- Lines a steel hook in which a bicycle's top tube lies, so that the paint is not scratched. Two per hanger, so 40,000 a year.
- Datum: the middle of the hook's floor, inside. The floor is 63 mm wide between the corners' theoretical points, and the corners are rounded to 8.6 mm.
- Both flanks lean outward by 16.5°. The rear one is flat up to 41 mm from the hook's lower outside corner, measured along its outside, and then bends. The front one ends at 43 mm.
- The hook is 22 mm wide.
- Tubes are 25 to 55 mm thick, and must reach the floor.
- Load: 98 N on each pad, for months at a time, and 196 N on one pad for a moment.
- Indoors; sweat and dust.

Paint needs something soft under the tube and on both sides, because the tube brushes the flanks on its way in. One U-shaped pad covers all three and locates itself in the hook, where glue holds it.

Dense EVA foam is soft enough for paint and can be compression moulded to shape. The mould presses the pad on edge and parts at its side face, so the U comes out in one piece.

At 9 mm thick, it leaves a floor of about 49 mm and a depth of 30 mm. A 55 mm tube still reaches the floor, since the flared flanks would only catch a round tube above about 66 mm. Both sides stop at 41 mm, where the rear flank begins to bend, so the pad lies flat everywhere.

It is as wide as the hook, 22 mm. The inner corners are rounded to 2 mm. How far the foam sets under a long load is to be tested.

CAD program (FreeCAD, mm):

```python
"""Pad. z is up and x runs to the front. The origin is not the brief's datum: the middle of the hook's floor, inside, is at (46.1, 0, -54.1)."""

from math import cos, radians, sin, tan
import FreeCAD as App
import Part
from FreeCAD import Vector

BAR_T = 3.42
HOOK_W = 22
KNEE = 16.5
CRADLE_LOW = 57.5
CRADLE_FLOOR = 68
FLARE = 16.5
CRADLE_R = 12
PAD_T, PAD_FLANK, PAD_R, PAD_EDGE = 9, 41, 2, 0.5
FLOOR_X = (CRADLE_LOW - KNEE) * tan(radians(FLARE))
CRADLE_X = FLOOR_X + CRADLE_FLOOR / 2


def on_flank(side, up, depth):
    """A place (x, z) on the cradle's rear (-1) or front (1) flank: up from the floor's corner, and depth in from the outside."""
    a = radians(FLARE)
    return CRADLE_X + side * (CRADLE_FLOOR / 2 + up * sin(a) - depth * cos(a)), -CRADLE_LOW + up * cos(a) + depth * sin(a)


def floor_corner(side, depth):
    return on_flank(side, depth * tan(radians(90 - FLARE) / 2), depth)


def edges_at(shape, *places):
    """The edges across the width whose middles are at the given places (x, z)."""
    middles = [Vector(x, 0, z) for x, z in places]
    return [e for e in shape.Edges if any(e.CenterOfMass.distanceToPoint(m) < 1e-4 for m in middles)]


back, face, seat = BAR_T, BAR_T + PAD_T, CRADLE_R - BAR_T
outline = [
    on_flank(-1, PAD_FLANK, back), floor_corner(-1, back), floor_corner(1, back), on_flank(1, PAD_FLANK, back),
    on_flank(1, PAD_FLANK, face), floor_corner(1, face), floor_corner(-1, face), on_flank(-1, PAD_FLANK, face),
]
points = [Vector(x, -HOOK_W / 2, z) for x, z in outline]
pad = Part.Face(Part.makePolygon(points + points[:1])).extrude(Vector(0, HOOK_W, 0))
pad = pad.makeFillet(PAD_R, edges_at(pad, floor_corner(-1, face), floor_corner(1, face)))  # inner floor corners
pad = pad.makeFillet(seat, edges_at(pad, floor_corner(-1, back), floor_corner(1, back)))  # outer floor corners
pad = pad.makeFillet(PAD_EDGE, edges_at(pad, on_flank(-1, PAD_FLANK, face), on_flank(1, PAD_FLANK, face)))  # inner edges of the flank ends

result = pad
Part.show(result)
```
